Battery plugs are pushed into a drone's deck and pulled out by hand; allow 60 N on each. This piece supports the board behind the two sockets. Heights are from the bay's floor, y runs aft from the aircraft's centre. The board, 56 x 20 mm, is centred at y = 141.5 with its underside at 10.5 mm, and has screw holes at (±25, 146). Solder cups, 4.4 mm wide, hang 2 mm below it, 3.6 mm either side of (±14.4, 146). The deck closes the bay at 25 mm. Posts of 5 mm diameter stand at (±18.2, 162.7), free only up to 5 mm. The bay is 57 mm wide. A nut flange, 6 mm across, sits at (0, 142), and thin leads pass aft along the centre, 4 to 15 mm up. 1,000 a year.

Push must reach the floor and pull must reach the deck. Two posts, 6 mm wide, stand under the board's screws, and a 1 mm fin stands under each socket. A fin of 1 x 12 mm takes 60 N at 5 MPa. It also separates the two poles, with 0.9 mm to each solder cup.

For the pull, 2.2 mm tapping screws enter 1.7 mm pilots in the posts. The back wall is printed 25.5 mm high, and its top edge is then sanded to 25.1 mm, within 0.05 mm, for the closed deck to squeeze it by 0.05 to 0.15 mm and hold the piece down. Powder printing holds such a height only to about ±0.3 mm, so a wall printed straight to 25.04 mm could leave up to 0.26 mm of play under the deck. At 25.5 mm even a low wall comes out 25.2 mm high, which still leaves 0.1 mm to sand. Two lugs, 5 mm high, reach the round posts. Three ribs in each bore grip by 0.04 mm and crush where a printed hole comes out tight, and a cone leads them on from above the post.

The floor is 1.2 mm thick, with a notch for the nut, and a 7 mm window in the wall passes the leads. PA12 powder printing makes the fins, wall and ribbed bores in one piece at 1,000 a year, without a mould.

The part in FreeCAD (millimetres):

```python
"""Socket holder. Carries the socket board against the push and pull of the battery plugs; z = 0 is the floor of the bay, and the deck clamps its back wall."""

import FreeCAD as App
import Part
from FreeCAD import Vector

CLAMP_T, ARM_T, BODY_T, BAY_H, DECK_T = 3, 10, 4, 25, 3
CLAMP_Z = 2.2  # heights in the aircraft start here; only their differences shape this part
ARM_Z = CLAMP_Z + CLAMP_T
ARM_TOP = ARM_Z + ARM_T
BAY_Z = ARM_TOP + BODY_T
DECK_Z = BAY_Z + BAY_H
DECK_TOP = DECK_Z + DECK_T
NIP = 0.1  # the finished back wall is this much taller than the bay, for the deck to clamp it
SANDING = 0.4  # it is printed this much taller still, and its top edge is sanded to 25.1, within 0.05
TAIL_POST = (18.2, 162.7)
STANDOFF_D = 5
SOCKET_X = 14.4
SOCKET_Y = 146
SOCKET_H = 16
SOCKET_PROUD = 1
INLET_SIZE = (56, 20)
INLET_T = 2.5
INLET_SCREW_X = 25
INLET_TOP = DECK_TOP + SOCKET_PROUD - SOCKET_H
INLET_Z = INLET_TOP - INLET_T
HOLDER_FRONT, HOLDER_BACK, HOLDER_WALL, HOLDER_FLOOR, HOLDER_POST, HOLDER_FIN, HOLDER_WINDOW, LUG_H = 140, 152, 2.5, 1.2, 6, 1, (7, 2, 18), 5
TAPPING_PILOT = 1.7
SLEEVE_D, SLEEVE_BORE, SLEEVE_MOUTH, CRUSH_RIB, CRUSH = 8.6, 5.3, 0.8, 1.2, 0.04  # three ribs in each sleeve grip its standoff


def pair(x, y):
    return [(x, y), (-x, y)]


INLET_SCREWS = pair(INLET_SCREW_X, SOCKET_Y)


def tongue(x, y, start, width, height):
    """A plate from y = start, with a round end about (x, y)."""
    r = width / 2
    a, b = Vector(x - r, start, 0), Vector(x + r, start, 0)
    c, d = Vector(x + r, y, 0), Vector(x - r, y, 0)
    outline = Part.Wire([
        Part.LineSegment(a, b).toShape(),
        Part.LineSegment(b, c).toShape(),
        Part.Arc(c, Vector(x, y + r, 0), d).toShape(),
        Part.LineSegment(d, a).toShape(),
    ])
    return Part.Face(outline).extrude(Vector(0, 0, height))


def sleeve_bore(height):
    """The bore of a sleeve on a standoff, with its crush ribs and a lead-in from below."""
    tip = STANDOFF_D / 2 - CRUSH
    origin, axis = Vector(0, 0, 0), Vector(0, 0, 1)
    rib = Part.makeBox(CRUSH_RIB, CRUSH_RIB, height, Vector(tip - CRUSH_RIB / 2, -CRUSH_RIB / 2, 0))
    # turned so that the seam of the cylinder falls within a rib
    bore = Part.makeCylinder(SLEEVE_BORE / 2, height).rotated(origin, axis, 90)
    bore = bore.cut([rib.rotated(origin, axis, angle) for angle in (90, 210, 330)])
    bore = bore.fuse(Part.makeCylinder(tip, height)).removeSplitter()
    return bore.fuse(Part.makeCone(tip + 0.6, tip - 0.1, SLEEVE_MOUTH)).removeSplitter()


width, seat, length = INLET_SIZE[0], INLET_Z - BAY_Z, HOLDER_BACK - HOLDER_FRONT
window, sill, lintel = HOLDER_WINDOW

floor = Part.makeBox(width, length, HOLDER_FLOOR, Vector(-width / 2, HOLDER_FRONT, 0))
# room for a press nut
floor = floor.cut(tongue(0, HOLDER_FRONT + (length - window) / 2, HOLDER_FRONT - length / 2, window, HOLDER_FLOOR))

parts = []
for x, y in pair(INLET_SCREW_X, HOLDER_FRONT):
    parts.append(Part.makeBox(HOLDER_POST, length, seat, Vector(x - HOLDER_POST / 2, y, 0)))
for x, y in pair(SOCKET_X, HOLDER_FRONT):  # a fin between the poles of each socket
    parts.append(Part.makeBox(HOLDER_FIN, length, seat, Vector(x - HOLDER_FIN / 2, y, 0)))
parts.append(Part.makeBox(width, HOLDER_WALL, BAY_H + NIP + SANDING, Vector(-width / 2, HOLDER_BACK, 0)))
for x, y in pair(*TAIL_POST):
    parts.append(tongue(x, y, HOLDER_BACK + HOLDER_WALL, SLEEVE_D, LUG_H))
holder = floor.multiFuse(parts).removeSplitter()

bore = sleeve_bore(LUG_H)
cuts = [bore.translated(Vector(x, y, 0)) for x, y in pair(*TAIL_POST)]
cuts.append(Part.makeBox(window, HOLDER_WALL, lintel - sill, Vector(-window / 2, HOLDER_BACK, sill)))
for x, y in INLET_SCREWS:
    cuts.append(Part.makeCylinder(TAPPING_PILOT / 2, 6, Vector(x, y, seat - 6)))
holder = holder.cut(cuts).removeSplitter()

result = holder
Part.show(result)
```
